Between the dry motor and the wet propeller shaft of a thruster we need a fixed wall that a magnet coupling can work through. Four a vehicle, 240 a year.

Positions in mm along the axis, from the duct's mouth toward the motor. The motor can is 46 outside and starts at 62. The duct slips over it with a 46.3 bore, which ends in a shoulder at 59. The can's bore is 42.4 to 69.2, then narrows to a 41 seal seat from 71.2 to 78, and to 40 beyond. Three M3 screws at 120° come in through duct and can at 67. The wet magnet's jacket, 22 in diameter, turns between 78 and 96. The dry magnet, 27.4 in bore, turns round it between 79 and 94; behind it the rotor is 31 in bore, with its floor at 113. The wet shaft's inner bush, 10 outside and 8 long with a 15 flange, sits in this part, its flange resting on a face at 100.

Water at 1.5 MPa stands inside, air outside. The magnets turn at 4,500 rpm. Silt gets in.

A metal wall would heat and brake in the turning field, so the cup is acetal, turned from bar. It takes up little water and holds its size.

The wet magnet's jacket and the dry magnet leave 2.7 mm between them. A wall of 1.5 mm, 23.4 mm in bore and 26.4 mm outside, leaves 0.7 mm on the wet side and 0.5 mm on the dry one. Water stretches it with 1.5 × 23.4/(2 × 1.5) = 11.7 MPa, a fifth of acetal's short-term strength.

A 46 mm flange butts on the can's end. The spigot behind it fills the can's mouth and carries one O-ring in a groove at 72 mm. The three screw holes lie ahead of that ring, so both ends of their threads are in the water and can't leak into the can.

The floor at 100 mm has a 10 mm socket for the bush, 8 mm deep inside a 16 mm boss. The boss ends at 111.5 mm, 1.5 mm short of the rotor's floor.

The part in CadQuery (millimetres):

```python
"""Barrier cup."""

import cadquery as cq

GROOVE = 2.7
SQUEEZED = 1.5
SLIP = 0.1
MOUTH, PAST_HOLE, LEAD_IN = 1.4, 2.2, 2  # a seal bore is this much wider until so far past its screw holes; then a 20 degree cone, so long, leads the ring in
CAN_D = 46
CAN_SEAT = 41
CAN_FROM = 62
CUP_FROM = 59
NOSE_SCREW = 67
NOSE_SCREWS = (0, 120, 240)
CUP_RING, CUP_SPIGOT, CUP_D, CUP_BORE, CUP_FLOOR, CUP_SOCKET, CUP_TIP = 72, 77, 26.4, 23.4, 100, 108, 111.5
BUSH_SEAT = 10


def rim(d, z):
    """Picks the circular edge of that diameter at that height."""
    return lambda e: e.geomType() == "CIRCLE" and abs(e.radius() - d / 2) < 1e-3 and abs(e.Center().z - z) < 1e-3


d, tip = CAN_SEAT - SLIP, BUSH_SEAT + 6
wide, cone = CAN_SEAT + MOUTH - 2 * SLIP, NOSE_SCREW + PAST_HOLE - SLIP

cup = (
    cq.Workplane("XZ")
    .polyline([
        (CUP_BORE / 2, CUP_FROM),
        (CAN_D / 2, CUP_FROM),
        (CAN_D / 2, CAN_FROM),
        (wide / 2, CAN_FROM),
        (wide / 2, cone),
        (d / 2, cone + LEAD_IN),
        (d / 2, CUP_SPIGOT),
        (CUP_D / 2, CUP_SPIGOT),
        (CUP_D / 2, CUP_FLOOR + 4),
        (tip / 2, CUP_FLOOR + 4),
        (tip / 2, CUP_TIP),
        (0, CUP_TIP),
        (0, CUP_SOCKET),
        (BUSH_SEAT / 2, CUP_SOCKET),
        (BUSH_SEAT / 2, CUP_FLOOR),
        (CUP_BORE / 2, CUP_FLOOR),
    ])
    .close()
    .revolve(360, (0, 0), (0, 1))
)
for across, z, size in (
    (CUP_BORE, CUP_FROM, 0.5),
    (CAN_D, CUP_FROM, 0.4),
    (d, CUP_SPIGOT, 0.5),
    (CUP_D, CUP_FLOOR + 4, 1),
    (tip, CUP_TIP, 1),
):
    cup = cup.edges().filter(rim(across, z)).chamfer(size)

# O-ring groove
cup = cup.cut(
    cq.Workplane("XY", origin=(0, 0, CUP_RING))
    .circle((CAN_SEAT + 0.1) / 2)
    .circle(CAN_SEAT / 2 - SQUEEZED)
    .extrude(GROOVE)
)

screw_hole = cq.Workplane("YZ", origin=(0, 0, NOSE_SCREW)).circle(3 / 2).extrude(CAN_D / 2)
for angle in NOSE_SCREWS:
    cup = cup.cut(screw_hole.rotate((0, 0, 0), (0, 0, 1), angle))  # both ends of the thread lie in the water

result = cup
```
